Twisting a telescopic handle should lock it at any length. This plug closes the top of the lowest tube and works the lock. z is up from that tube's end, in mm.

- Lowest tube: Ø15, bore 13.4, aluminium. The plug must neither turn nor pull out.
- Next tube: bore 16.4, slides and turns over the plug.
- A split ring, 9.8 long, gap 6.8, rides on the plug and drags on that bore. Inside it is a solid shoe with an R3.8 hollow, centred 0.7 off the axis. Twisting one way must force the shoe outward; 50° back, a flat on its edge, 3.2 to 5.1 from the axis, needs a stop.
- The lock must tighten itself at a friction of 0.2.
- Pulled right out, a sleeve of bore 15.2 in the next tube, made as two halves with 5.6 between them, must stop against the plug, at 100 N.
- Free height above the tube: 15.
- Twist: 1 N m. Quantity: 100,000 a year.

An eccentric neck turns the twist into a wedge. With 0.6 mm of throw and a 7.2 mm neck in a 16.4 mm bore, the lock tightens itself above a friction of 0.6 / (8.2 − 3.6) = 0.13, under the 0.2 given. A thicker neck would raise that limit. A fin 1.6 mm thick, opposite the throw, meets the flat on the shoe and ends the unlocking.

Flanges of 16.2 mm above and below keep the ring on its 10 mm neck. The lower one also meets the sleeve when the handle is pulled out: 100 N on a ring 0.5 mm wide, about 19 mm² without the gaps between the sleeve's halves, is only some 5 MPa.

I mould the plug in acetal, which slides well in the tube. It is cored from below and bored through the neck, so most walls are between 2 and 3 mm. The shank is 10 mm long. Four dimples in it take the tube's wall when it is staked, and hold against pull and twist.

CAD program (FreeCAD, mm):

```python
"""Lower plug. Staked in the top of tube k. Its eccentric neck wedges the ring's shoe, and its fin stops the shoe when the lock is undone.."""

from math import cos, radians, sin, sqrt, tan

import FreeCAD as App
import Part
from FreeCAD import Vector

PLAY = 0.2
TUBE_D, TUBE_WALL = (15, 18, 21), 0.8
PLUG_SHANK, PLUG_FLANGE, NECK_D, NECK_L, ECCENTRIC, FIN_R, FIN_T = 10, 2, 7.2, 10, 0.6, 5, 1.6
PLUG_TOP = NECK_L + 2 * PLUG_FLANGE
DIMPLES, DIMPLE_AT, DIMPLE_R, DIMPLE_DEPTH = 4, 5, 2.5, 1


def rise(length, angle=0.5):
    """What a drafted face gains over its length."""
    return length * tan(radians(angle))


def post(x, y, d, root, tip, angle=0.5):
    """A drafted boss or core pin, d across at its tip."""
    length = tip - root
    return Part.makeCone(d / 2 + rise(length, angle), d / 2, length, Vector(x, y, root))


def turned(*points):
    """The solid of revolution of an outline in radius and z."""
    outline = Part.makePolygon([Vector(r, 0, z) for r, z in points + points[:1]])
    return Part.Face(outline).revolve(Vector(0, 0, 0), Vector(0, 0, 1), 360)


def dimples(d, r):
    """Balls that stand as deep in a tube of diameter d as its staking punches go."""
    reach = d / 2 + DIMPLE_R - DIMPLE_DEPTH
    angles = [radians(45 + i * 360 / DIMPLES) for i in range(DIMPLES)]
    return [Part.makeSphere(r, Vector(reach * cos(a), reach * sin(a), -DIMPLE_AT)) for a in angles]


def bore(k):
    return TUBE_D[k] - 2 * TUBE_WALL


def plug_core(k):
    return [post(0, 0, bore(k) - 5.4, -PLUG_SHANK, -0.5), post(ECCENTRIC, 0, NECK_D - 4.6, -1, PLUG_TOP)]


k = 0

shank, flange, top = bore(k) / 2, (bore(k + 1) - PLAY) / 2, PLUG_FLANGE + NECK_L

# The core takes the middle out, so foot and head start at a small radius
pilot = 0.5
foot = turned(
    (pilot, -PLUG_SHANK),
    (shank - 0.8, -PLUG_SHANK),
    (shank, 0.8 - PLUG_SHANK),
    (shank, 0),
    (flange, 0),
    (flange, PLUG_FLANGE - 0.2),
    (pilot, PLUG_FLANGE - 0.2 * pilot / flange),
)
head = turned(
    (pilot, top + 0.2 * pilot / flange),
    (flange, top + 0.2),
    (flange, PLUG_TOP - 0.5),
    (flange - 0.4, PLUG_TOP - 0.1),
    (pilot, PLUG_TOP - 0.1 * pilot / (flange - 0.4)),
)

# Neck and fin in one outline
z, side = PLUG_FLANGE / 2, FIN_T / 2
meet = ECCENTRIC - sqrt((NECK_D / 2) ** 2 - side ** 2)
start, end = Vector(meet, -side, z), Vector(meet, side, z)
neck = Part.Arc(start, Vector(ECCENTRIC + NECK_D / 2, 0, z), end).toShape()
fin = Part.makePolygon([end, Vector(-FIN_R, side, z), Vector(-FIN_R, -side, z), start])
stem = Part.Face(Part.Wire([neck] + fin.Edges)).extrude(Vector(0, 0, NECK_L + PLUG_FLANGE))

result = foot.fuse(stem).fuse(head)
for tool in plug_core(k) + dimples(TUBE_D[k], DIMPLE_R + TUBE_WALL):
    result = result.cut(tool)

Part.show(result)
```
